- Clamps a hand-set sliding gate on the front of a hopper for stick packs, so that it stays at the height the operator chooses.
- The gate is a flat 1.5 mm stainless plate, 300 mm wide, with two upright slots 6.6 mm wide. It slides 60 mm up and down behind this part.
- Two M6 knobs with a 14 mm bearing face pass through this part and the slots into the hopper wall, 200 mm apart at the same height.
- The gate weighs 0.6 kg and is set by hand, without tools.
- Trays shake nearby; the surfaces are wiped with detergent.
- One a machine, 40 a year.

A knob's 14 mm face over a 6.6 mm slot would bear on less than 4 mm of gate at each side and mark it. This strip lies between them and presses across the gate instead.

It is 300 mm long, the gate's full width, and 40 mm high. At 3 mm it is twice as thick as the gate, so the clamping spreads beyond the knobs. Two 6.6 mm holes, 200 mm apart, take the M6 studs; they are round because only the gate moves.

Laser-cut 304 needs no coating that the sliding gate could rub off. The corners have a 3 mm radius, since hands work right beside them.

CAD program (CadQuery, mm):

```python
"""Slide strip."""

import cadquery as cq

BOTH = (-1, 1)
CLEAR = {3: 3.4, 4: 4.5, 5: 5.5, 6: 6.6, 8: 9, 10: 11}
NECK_HALF = 150
SLIDE_KNOBS = [(100 * s, 95) for s in BOTH]
SLIDE_STRIP_Z, SLIDE_STRIP_T = (70, 110), 3

result = (
    cq.Workplane("XY")
    .center(0, sum(SLIDE_STRIP_Z) / 2)
    .rect(2 * NECK_HALF, SLIDE_STRIP_Z[1] - SLIDE_STRIP_Z[0])
    .extrude(SLIDE_STRIP_T)
    .edges("|Z")
    .fillet(3)
    .faces(">Z")
    .workplane(origin=(0, 0, SLIDE_STRIP_T))
    .pushPoints(SLIDE_KNOBS)
    .hole(CLEAR[6])
)
```
